The rotating base of a small robot arm. Datum: where the shoulder axis (y) crosses the vertical yaw axis; x forward, z up, mm.
- Below: a driven hub, 29 across, top at z = -26.4, with four M3 threads on a 23 circle, at 45° to x and y, and a 2 mm dowel at x = 11.5, standing 3 proud. Its fixed housing, also 29 across, ends at -34.8. Other fixed parts reach -43.6.
- Two servo cheeks, inner faces at y = ±20, stand at z = -38. M3 screws: (±17.5, ±32) downward, and (17.5, -26) in x and z, sideways.
- A rod's pivot at x = -42, z = 25.2 needs a 5.9 sleeve, its collar on a face at y = 14. Rod force 7 N.
- At 5° below level the arm, 17 deep, lands on a 10 mm rubber buffer, 5 high, at x = 17, y = -11.
- Moving links sweep a 13 radius round the shoulder.
- Tipping moment 0.8 N m. Two a year.

Hub, cheeks, rod and buffer all meet in this part at different heights, and only two are needed a year. One PETG print does it, standing on its underside. The bell's roof is then a flat ceiling 29 mm across, which would sag where it has to lie on the hub, so it is printed on support. This comes out through the bell's mouth, and the face is scraped flat.

The plate is 5 mm thick with its underside at -43, just clear of the fixed parts. The hub rises higher than that, so a bell 36 mm across closes over it. A 5 mm roof lies on the hub and takes the four screws. Only the top 4 mm of the bore fits the hub closely, at 29.3 mm. Below that it opens to 30.4 mm, so that it cannot rub on the fixed housing.

An 11 mm thick front wall joins the cheeks and holds threaded inserts for their sideways screws. Part of it rises to a seat tilted by 5°, so the arm meets the buffer squarely.

The rod's post is 5 mm thick and leans back to its pivot. A buttress 8 mm thick stiffens its lowest 18 mm. The sleeve's seat is drilled to 5.85 mm for a press fit, and the dowel's hole is drilled too.

CAD program (FreeCAD, mm):

```python
"""Turret base."""

import math
import FreeCAD as App
import Part
from FreeCAD import Vector

CLEAR = {1.6: 1.8, 2.5: 2.9, 3: 3.4, 4: 4.5}  # clearance holes, ISO 273
INSERT_L = 5
INSERT_HOLE = 4
DOWEL_L = 8
DOWEL_HOLE = 2.05
DECK_Z = 85
FOOT_H = 40
COLUMN_Z = DECK_Z + FOOT_H
YAW_SERVO_Z = 135
BEARING_W = 5
BEARING_LAND = 9
HOUSING_D = 29
YAW_SHOULDER_H = 0.9
YAW_FLANGE_T = 7.5
YAW_PCR = 11.5
YAW_END_PLAY = 0.1
YAW_DOWEL_IN = 5
CLIP_SLOT = 1.1
CLIP_EDGE = 1.5
BELL_D, BELL_GAP, BELL_ROOF, BELL_PLAY, BELL_REGISTER = 36, 0.7, 5, 0.15, 4  # the turret's base closes over the housing, and is centred by the hub's flange
HORN_TOP = 3.5
TURRET_Z, TURRET_T, TURRET_HALF, SHOULDER_Z = 277, 5, 23, 320
CHEEK_Y = 20
CHEEK_T = 6
LUG_X = 17.5
LUG_Y = 32
FRONT_WALL_T, FRONT_WALL_TOP, CHEEK_SCREW_Z = 11, 301, 294
SHOULDER_STOP, BUFFER_AT, BUFFER_D, BUFFER_H = 110, (18.5, -11), 10, 5  # so far forward the main arm lies on a rubber buffer
ARM_ANGLE = 105
LEVEL_L = 49
LEVEL_ANGLE = 149
ARM_DEPTH = 17
ROD_T = 5
EYE_R = 6.5
SEAT_D = 5.85
ROCKER_Y = 14  # the post's face that takes the sleeve's collar


def polar(r, angle):
    return r * math.cos(math.radians(angle)), r * math.sin(math.radians(angle))


def side(points, y, amount):
    """A plate across the arm at y, outlined with x forward and z up; a positive amount extrudes toward +y."""
    outline = [Vector(x, y, z) for x, z in points]
    return Part.Face(Part.makePolygon(outline + outline[:1])).extrude(Vector(0, amount, 0))


HOUSING_L = 2 * BEARING_W + BEARING_LAND
YAW_HUB_Z = COLUMN_Z + YAW_SERVO_Z + HORN_TOP
HOUSING_Z = YAW_HUB_Z + CLIP_EDGE + CLIP_SLOT + YAW_END_PLAY
YAW_HUB_STEM = HOUSING_Z + HOUSING_L - YAW_HUB_Z
YAW_HUB_H = YAW_HUB_STEM + YAW_SHOULDER_H + YAW_FLANGE_T
TURRET_DOWEL_IN = DOWEL_L - YAW_DOWEL_IN + 0.4
BASE_Z, CHEEK_Z = TURRET_Z - SHOULDER_Z, TURRET_Z + TURRET_T - SHOULDER_Z
BELL_Z = YAW_HUB_Z + YAW_HUB_H + BELL_ROOF - SHOULDER_Z
BUFFER = App.Placement(Vector(0, 0, 0), App.Rotation(Vector(0, 1, 0), SHOULDER_STOP - ARM_ANGLE)) * App.Placement(Vector(*BUFFER_AT, -ARM_DEPTH / 2 - BUFFER_H), App.Rotation())
POST = polar(LEVEL_L, LEVEL_ANGLE)

width = 2 * (CHEEK_Y + CHEEK_T)
base = Part.makeBox(2 * TURRET_HALF, width, TURRET_T, Vector(-TURRET_HALF, -width / 2, BASE_Z))
lugs = []
for x in (-LUG_X, LUG_X):
    r = TURRET_HALF - LUG_X
    a, b = Vector(x + r, -LUG_Y, BASE_Z), Vector(x + r, LUG_Y, BASE_Z)
    c, d = Vector(x - r, LUG_Y, BASE_Z), Vector(x - r, -LUG_Y, BASE_Z)
    slot = Part.Wire([
        Part.LineSegment(a, b).toShape(),
        Part.Arc(b, Vector(x, LUG_Y + r, BASE_Z), c).toShape(),
        Part.LineSegment(c, d).toShape(),
        Part.Arc(d, Vector(x, -LUG_Y - r, BASE_Z), a).toShape(),
    ])
    lugs.append(Part.Face(slot).extrude(Vector(0, 0, TURRET_T)))

# front wall between the cheeks
wall_top = FRONT_WALL_TOP - SHOULDER_Z
wall = Part.makeBox(FRONT_WALL_T, 2 * CHEEK_Y, wall_top - CHEEK_Z, Vector(TURRET_HALF - FRONT_WALL_T, -CHEEK_Y, CHEEK_Z))
wall = wall.makeFillet(4, [e for e in wall.Edges if abs(e.CenterOfMass.z - wall_top) < 1e-4 and abs(e.CenterOfMass.y) < 1e-4])

# seat of the buffer
seat = Part.makeBox(FRONT_WALL_T, BUFFER_D + 2, -CHEEK_Z, Vector(TURRET_HALF - FRONT_WALL_T, BUFFER_AT[1] - BUFFER_D / 2 - 1, CHEEK_Z))
seat = seat.cut(Part.makeBox(80, 80, 40, Vector(-40, -40, 0)).transformed(BUFFER.toMatrix()))

# post for the levelling rod
post = side([(-TURRET_HALF, CHEEK_Z), (-12, CHEEK_Z), (-13, CHEEK_Z + 18), (POST[0] + 5.5, POST[1] + 3), (POST[0] - 6, POST[1] - 2), (-TURRET_HALF - 4, CHEEK_Z + 14)], ROCKER_Y, ROD_T)
eye = Vector(POST[0], ROCKER_Y, POST[1])
post = post.fuse(Part.makeCylinder(EYE_R, ROD_T, eye, Vector(0, 1, 0)))
post = post.cut(Part.makeCylinder(SEAT_D / 2, ROD_T + 2, eye - Vector(0, 1, 0), Vector(0, 1, 0)))

# its buttress
buttress = side([(-TURRET_HALF, CHEEK_Z), (-12, CHEEK_Z), (-13, CHEEK_Z + 18), (-TURRET_HALF - 4, CHEEK_Z + 14)], ROCKER_Y, -8)

# the bell, whose roof lies on the yaw hub
bell = Part.makeCylinder(BELL_D / 2, BELL_Z - CHEEK_Z, Vector(0, 0, CHEEK_Z))

base = base.multiFuse(lugs + [wall, seat, post, buttress, bell]).removeSplitter()

holes = [Part.makeCylinder(CLEAR[3] / 2, TURRET_T, Vector(x, y, BASE_Z)) for x in (-LUG_X, LUG_X) for y in (-LUG_Y, LUG_Y)]
holes += [Part.makeCylinder(CLEAR[3] / 2, BELL_ROOF, Vector(*polar(YAW_PCR, angle), BELL_Z - BELL_ROOF)) for angle in (45, 135, 225, 315)]

# its bore, with a lead-in at the mouth and another at the register
free, snug, roof = HOUSING_D / 2 + BELL_GAP, HOUSING_D / 2 + BELL_PLAY, BELL_Z - BELL_ROOF
profile = [(0, BASE_Z), (free + 0.8, BASE_Z), (free, BASE_Z + 0.8), (free, roof - BELL_REGISTER - BELL_GAP), (snug, roof - BELL_REGISTER), (snug, roof), (0, roof), (0, BASE_Z)]
bore = Part.Face(Part.makePolygon([Vector(x, 0, z) for x, z in profile])).revolve(Vector(0, 0, 0), Vector(0, 0, 1), 360)

# one dowel clocks it
dowel = Part.makeCylinder(DOWEL_HOLE / 2, TURRET_DOWEL_IN, Vector(YAW_PCR, 0, roof))

inserts = [Part.makeCylinder(INSERT_HOLE / 2, INSERT_L + 2, Vector(LUG_X, s * CHEEK_Y, CHEEK_SCREW_Z - SHOULDER_Z), Vector(0, -s, 0)) for s in (-1, 1)]

for tool in [bore, dowel] + holes + inserts:
    base = base.cut(tool)

result = base.removeSplitter()
Part.show(result)
```
